A centrifuge rotor is pressed onto its drive cone by a central nut, which the user tightens with a 5 mm hexagon key to 5 Nm. The nut should stay in the rotor when the rotor is lifted off.

Let z = 0 be the seat inside the rotor's hub, with z up. The hub is of 303 stainless steel. The hub's bore above the seat is 17 mm and ends at z = 31; the hole through the seat is 10 mm. The motor shaft has an M8 thread that rises to z = 9 when the rotor is home. A retaining ring with a 14.5 mm opening will be snapped into the bore, with its underside at z = 22.5. Nothing may stand above the hub, because a cover goes over it.

The nut spins at 12,700 rpm, and is autoclaved at 121 °C with the rotor. 4,000 a year are needed.

Steam and daily use of the thread call for stainless steel, and 303 machines cleanly. The nut is turned from bar, with thread and seat cut in one chucking so that they run true, and the hexagon is then broached.

The lower body is 16.6 mm across, a loose fit in the 17 mm bore. At 5 Nm the thread pulls about 5 / (0.2 x 0.008) = 3.1 kN. The seat ring between 10 and 16.6 mm has 138 mm², so it sees 23 MPa. Nut and hub are both 303, which when dry galls on itself from about 14 MPa. Thread and seat therefore need a film of grease that stands steam at 121 °C, renewed after each autoclaving.

The body is only 12 mm high. It can rise 10.5 mm before it meets the retaining ring, while the shaft's thread is 9 mm long inside it. The nut therefore comes fully off the thread but stays in the hub.

A 12 mm neck passes through the ring and ends at z = 30.5, half a millimetre below the hub's top. Its socket is 9.5 mm deep. The 6.8 mm bore below is wider than the hexagon's corners, so the broach can run out.

The model, in CadQuery:

```python
"""Rotor nut."""

import math

import cadquery as cq

NUT = [(8.3, 0), (8.3, 12), (6, 12), (6, 30), (5.5, 30.5)]
HEX, HEX_MOUTH = 5.1, 6.6  # socket for the 5 mm rotor key, ISO 2936


def countersink(at, along, d, bore):
    return cq.Solid.makeCone(d / 2, bore / 2, (d - bore) / 2, cq.Vector(*at), cq.Vector(*along))


def on_axis(profile):
    return [(0, profile[0][1]), *profile, (0, profile[-1][1])]


nut = (
    cq.Workplane("XZ")
    .polyline(on_axis(NUT))
    .close()
    .revolve(360, (0, 0), (0, 1))
    .cut(cq.Workplane("XY").circle(8 / 2).extrude(11.5))  # M8
    .cut(cq.Workplane("XY").circle(6.8 / 2).extrude(21))
    .cut(cq.Workplane("XY").workplane(offset=21).polygon(6, HEX / math.cos(math.pi / 6)).extrude(10))
    .cut(cq.Workplane(obj=countersink((0, 0, NUT[-1][1]), (0, 0, -1), HEX_MOUTH, 4)))
)

result = nut
```
